Under the robot, the battery pack goes up into a bay that needs a door. Service staff open it with a screwdriver; users don't.

Datum: robot's centre on the floor, x forward, z up, mm. The underside is flat at z 12. The bay's mouth is centred at x 62, y 0, and measures 69.6 along x and 75.6 along y, with 1.5 corners. Its roof is at z 33. The pack is 68 x 74 x 20 and weighs 190 g; it shouldn't rattle. Bosses for 2.9 mm thread-forming screws open at (58, ±45).

The suction mouth ends at x 21.5 and the caster's well begins at x 100. Nothing may hang below z 7, screw heads included. In a knock, count on ten times the pack's weight, 19 N. The door sees dust and damp floors. Volume is 100,000 a year.

The door is a plain 2 mm ABS plate that overlaps the bay's mouth by 1.5 mm all round, so dust has no straight way in. A 10 mm wide bar across it reaches the two screws.

That bar is the weak place. In a knock each side carries 9.5 N: 7.7 N from a rib 20.4 mm from the screw, and 1.8 N from a foam strip 24 mm from it. If the clamped screw takes half the bending, that is 100 N mm on the 6.8 x 2 section beside its hole, or 22 MPa, about half of what ABS bears.

Two ribs 0.8 mm high catch the pack in a knock, when it drops 0.2 mm from the bay's roof. They are 69 mm long. Their ends fit the mouth with 0.3 mm to spare and hold the door in place along x while the screws go in; along y only the screws place it.

On the ribs alone the pack would rattle: besides those 0.2 mm, it could slide more than 1 mm along x and along y. So two strips of soft foam, 60 x 6 and 2 mm thick, are stuck to the plate just inside the ribs. The shut door squeezes them to 1 mm, and they press the pack against the roof. The foam is open-cell polyurethane that gives about 5 kPa at half its thickness: on 720 mm² that is 3.6 N, almost twice the pack's weight, and 1.7 N of it reach the roof. With friction of about 0.5 on the foam and 0.3 on the roof, 2.3 N hold the pack sideways, more than its weight of 1.9 N, so it stays put while the robot drives. A hard bump can still slide it that 1 mm, against the same friction. Each side of the bar always carries 1.8 N from its strip, or 5 MPa by the same sum as above. Much stiffer foam would overload it.

The plate's underside is at z 10, and a 2.4 mm screw head ends at z 7.6. The shape needs no slides in its mould.

CAD program (CadQuery, mm):

```python
"""Battery door."""

import cadquery as cq

SIDES = (1, -1)  # left, right
WALL = 2
CLEAR = 3.2
UNDER = 12
BATTERY_X = 62
PACK = (68, 74, 20)
DOOR_SCREWS = [(58, 45), (58, -45)]


def battery_bay(z0, z1, grow=0):
    return (
        cq.Workplane("XY", origin=(BATTERY_X, 0, z0))
        .rect(PACK[0] + 2 * (0.8 + grow), PACK[1] + 2 * (0.8 + grow))
        .extrude(z1 - z0)
        .edges("|Z")
        .fillet(1.5 + grow)
    )


screw_x, screw_y = DOOR_SCREWS[0]
tabs = (
    cq.Workplane("XY", origin=(screw_x, 0, UNDER - WALL))
    .slot2D(2 * screw_y + 10, 10, 90)
    .extrude(WALL)
)
screw_holes = (
    cq.Workplane("XY", origin=(0, 0, UNDER - WALL))
    .pushPoints(DOOR_SCREWS)
    .circle(CLEAR / 2)
    .extrude(WALL)
)
# these ribs catch the pack in a knock, and their ends locate the door along x; a foam strip is stuck just inside each
ribs = (
    cq.Workplane("XY", origin=(BATTERY_X, 0, UNDER))
    .pushPoints([(0, s * (24 + 25.2) / 2) for s in SIDES])
    .rect(PACK[0] + 2 * 0.5, 25.2 - 24)
    .extrude(0.8)
)

door = battery_bay(UNDER - WALL, UNDER, 1.5).union(tabs).cut(screw_holes).union(ribs)

result = door
```
